- Joins a landing leg to the skid it stands on. Four per drone, 800 a year.
- Datum: the point where the leg's axis crosses the skid's axis.
- Leg: carbon tube, 18 mm outside and 15 inside, leaning 24 degrees from upright. It ends 14 mm from the datum.
- Skid: level carbon tube, 16 mm outside, square to the leg. It runs through without a break and has a 3.1 mm hole at the datum, on the side facing away from the drone, square to the leg.
- Ground: 18 mm below the datum. Foam on the skid's ends should carry the drone, so keep at least 5 mm clear.
- Load: 135 N upward in a heavy landing.
- The joint must set the legs' spacing along the skid and their angle round it.
- Mud, spray and rinsing water; in plain sight.

The tee has to take two tubes at right angles, without cutting the skid or drilling the leg. I turn the body and spigot from 6061-T6 in one setting, then mill the cross bore. Anodising protects it from spray.

The spigot goes inside the leg, 14.75 mm in diameter and 28 mm long, which leaves 0.25 mm on the diameter for adhesive, over about 1,300 mm². In a landing the leg's end bears on the shoulder, so the bond is not what carries the 135 N. A 10 mm hole lightens the spigot.

The body is 22 mm across. With a 16.25 mm bore for the skid, 2.9 mm of wall is left at each side, enough for an M3 thread of nearly six turns. The screw enters the skid's hole and fixes both place and angle. Small cones bevel the bore's mouths only at the top, because the round body falls away at the sides and the taper below. The edges there are left sharp, so they must be broken by hand before anodising, or they will score the tube as it goes in.

Below the skid the body tapers to a 10 mm heel, which stays 6.4 mm above the ground in spite of the lean.

CAD program (FreeCAD, mm):

```python
"""Skid tee."""

import FreeCAD as App
import Part
from FreeCAD import Vector

BOND = 0.25
SKID_D = 16
LEG_D = 18
LEG_BORE = 15
TEE_D, TEE_HIGH, TEE_SPIGOT, TEE_HOLLOW, TEE_MOUTH = 22, 14, 28, 10, 18
TEE_LOW, TEE_HEEL = -10.5, 10  # the heel stays 6 above the ground, so the foam carries the drone


def turned(profile):
    """Revolves a profile of (diameter, place along the axis)."""
    points = [Vector(d / 2, 0, h) for d, h in profile]
    face = Part.Face(Part.makePolygon(points + points[:1]))
    return face.revolve(Vector(0, 0, 0), Vector(0, 0, 1), 360)


def bore(shape, at, way, d, depth):
    return shape.cut(Part.makeCylinder(d / 2, depth, Vector(*at), Vector(*way)))


def tee_outside():
    top, spigot = TEE_HIGH + TEE_SPIGOT, LEG_BORE - BOND
    return [(spigot - 1, top), (spigot, top - 0.5), (spigot, TEE_HIGH), (LEG_D + 1, TEE_HIGH), (TEE_D, TEE_HIGH - 1.5), (TEE_D, TEE_LOW + (TEE_D - TEE_HEEL) / 2), (TEE_HEEL, TEE_LOW)]


tee = turned([*tee_outside(), (0, TEE_LOW), (0, TEE_HIGH + 2), (TEE_HOLLOW, TEE_HIGH + 2), (TEE_HOLLOW, TEE_HIGH + TEE_SPIGOT)])
tee = bore(tee, (0, -TEE_D, 0), (0, 1, 0), SKID_D + BOND, 2 * TEE_D)
for s in (1, -1):
    tee = tee.cut(Part.makeCone(TEE_MOUTH / 2, 0, TEE_MOUTH / 2, Vector(0, s * TEE_D / 2, 0), Vector(0, -s, 0)))
tee = bore(tee, (0, 0, 0), (1, 0, 0), 3, TEE_D)  # a screw into the skid spaces and clocks the legs

result = tee
Part.show(result)
```
